A toy drone's battery slides endwise into a bay and is caught behind by two hooks. Battery lengths vary, so something at the closed end must take up the slack and stop the rattle.

What the part has to do and fit:
- Sit in a pocket 10.6 mm wide, open at the top, against a flat ABS wall 4.5 mm high.
- Fill the space between that wall and the battery's flat end: 3.35 mm with the usual battery, 1.75 mm with the longest.
- Meet the battery's end, which is 20 mm wide and covers the lowest 4.2 mm of the pocket's height.
- Press a 9 g battery back against its hooks, and nudge it out when they are released.
- Stay in place when the battery is out.
- Work dry, from 5 to 35 °C.
- 200,000 a year.

The gap changes by up to 1.6 mm from battery to battery, so the part must squash a long way at low force. Soft foam does that in one plain block.

I make it 4.5 mm thick. The usual battery squeezes it by 1.2 mm, about a quarter, which keeps a steady push on the hooks. The longest squeezes it by 60%, which foam still accepts.

The face is 10 by 5.5 mm, leaving 0.3 mm each side in the pocket so that it drops in without rubbing. The battery moves square to this face and does not drag it sideways, so an adhesive back is enough to hold it. It is cut from self-adhesive sheet with a steel-rule die, and the 1 mm corner radii suit a bent rule.

The model, in FreeCAD:

```python
"""Foam pad."""

import FreeCAD as App
import Part
from FreeCAD import Vector

FOAM_W, FOAM_H, FOAM_T, FOAM_R = 10, 5.5, 4.5, 1

pad = Part.makeBox(FOAM_W, FOAM_H, FOAM_T, Vector(-FOAM_W / 2, -FOAM_H / 2, 0))
corners = [e for e in pad.Edges if abs(e.BoundBox.ZLength - FOAM_T) < 1e-3]
pad = pad.makeFillet(FOAM_R, corners)

result = pad
Part.show(result)
```
